A micro servo moves each eyebrow of a robot head and sits in a cradle inside the wall. Something has to take its two mounting screws from behind, where fingers can't hold a nut.

- Servo case: 22.8 × 12.2 mm, running 15.9 mm back from the mounting ears. The rear face of the ears is the datum.
- Screw holes in the ears: 27.8 mm apart, centred on the case.
- Cradle: 35 × 17 mm, centred on the case, against the front of the ears.
- Screws: 2 mm, self-cutting, coming from outside the head and ending 6.5 mm behind the datum.
- The part must stay on the servo by itself while the servo is lifted into the head.
- Load: clamping by the screws, and a servo that stalls at 0.18 N m.
- Two a year. Dry, indoors.

Loose nuts would drop into the head, so one piece carries both screw holes and snaps onto the servo before it goes in.

It is a U that slides over the case from the side, behind the ears. The gap is 0.1 mm a side. At the open end two barbs are drawn to reach 0.8 mm over the case's corners, and their sloping noses spread the arms as the clip is pushed on. The 2 mm back is the spring.

The barbs only keep the clip from coming off sideways. With 0.1 mm of play all round, they alone would let it slide back along the case, and it wouldn't stay on by itself. So each arm has a rounded rib inside, 0.4 mm high, 2 mm from the barb and running the full 7 mm of thickness. The ribs spread the arms by 0.3 mm each and press on the case with about 1.6 N a side. At a friction of 0.2 that holds 0.6 N, and the clip weighs 0.02 N. The screws push harder than that as they start, so the clip is pressed against the ears from behind until both have bitten.

The ribs also swing the screw holes outward. The holes are 7.2 mm from the middle of the back and the ribs 11.4 mm, so each hole moves 0.3 × 7.2 / 11.4 = 0.2 mm. The holes are therefore drawn 27.4 mm apart, to stand at 27.8 mm once the clip is on. The barbs, 13.4 mm from the middle of the back, move 0.3 × 13.4 / 11.4 = 0.35 mm. They still reach 0.45 mm over the corners, and the friction of the ribs holds the clip sideways too.

The arms are 6 mm wide, which puts 1.45 mm of nylon between each screw hole and the case and more on the outside. The holes are 1.5 mm pilots, in which the screws cut their own thread. At 7 mm thick, the clip takes all 6.5 mm of screw and hides the tip.

Sintered PA12 suits both the snap and the self-cut threads. It is printed flat, so that the back bends along the layers.

CAD program (CadQuery, mm):

```python
"""Servo clip."""

import cadquery as cq

PILOT = {2: 1.5, 2.2: 1.7}  # for screws that cut their own thread in plastic
CRADLE_L = 35
CLIP_T, CLIP_BACK, CLIP_BARB, CLIP_NOSE, CLIP_PLAY = 7, 2, 0.8, 2, 0.1
CLIP_RIB, CLIP_RIB_AT, CLIP_SWING = 0.4, 2, 0.2  # the ribs' height, their distance from the barbs, and how far they move each screw hole outward
MICRO = dict(length=22.8, width=12.2, holes_x=27.8)

end, x, y = CRADLE_L / 2, MICRO["length"] / 2 + CLIP_PLAY, MICRO["width"] / 2 + CLIP_PLAY
half = [(end, -y - CLIP_BACK), (end, y + CLIP_NOSE), (x + CLIP_PLAY, y + CLIP_NOSE), (x - CLIP_BARB - CLIP_PLAY, y + CLIP_NOSE / 4),
        (x - CLIP_BARB - CLIP_PLAY, y), (x, y), (x, -y)]
clip = (
    cq.Workplane("XY")
    .polyline(half + [(-u, v) for u, v in half[::-1]])
    .close()
    .extrude(CLIP_T)
    .edges("|Z").filter(lambda e: abs(e.Center().y + y) < 0.01).fillet(0.5)  # inner corners
    .edges("|Z and (<X or >X)").fillet(2)  # outer corners
)

# ribs that grip the case
ribs = cq.Workplane("XY").pushPoints([(k * x, y - CLIP_RIB_AT) for k in (1, -1)]).circle(CLIP_RIB).extrude(CLIP_T)
clip = clip.union(ribs)

# in line with the ears' holes once the clip is on
hole_x = MICRO["holes_x"] / 2 - CLIP_SWING
clip = clip.faces(">Z").workplane(origin=(0, 0, 0)).pushPoints([(-hole_x, 0), (hole_x, 0)]).hole(PILOT[2])

result = clip
```
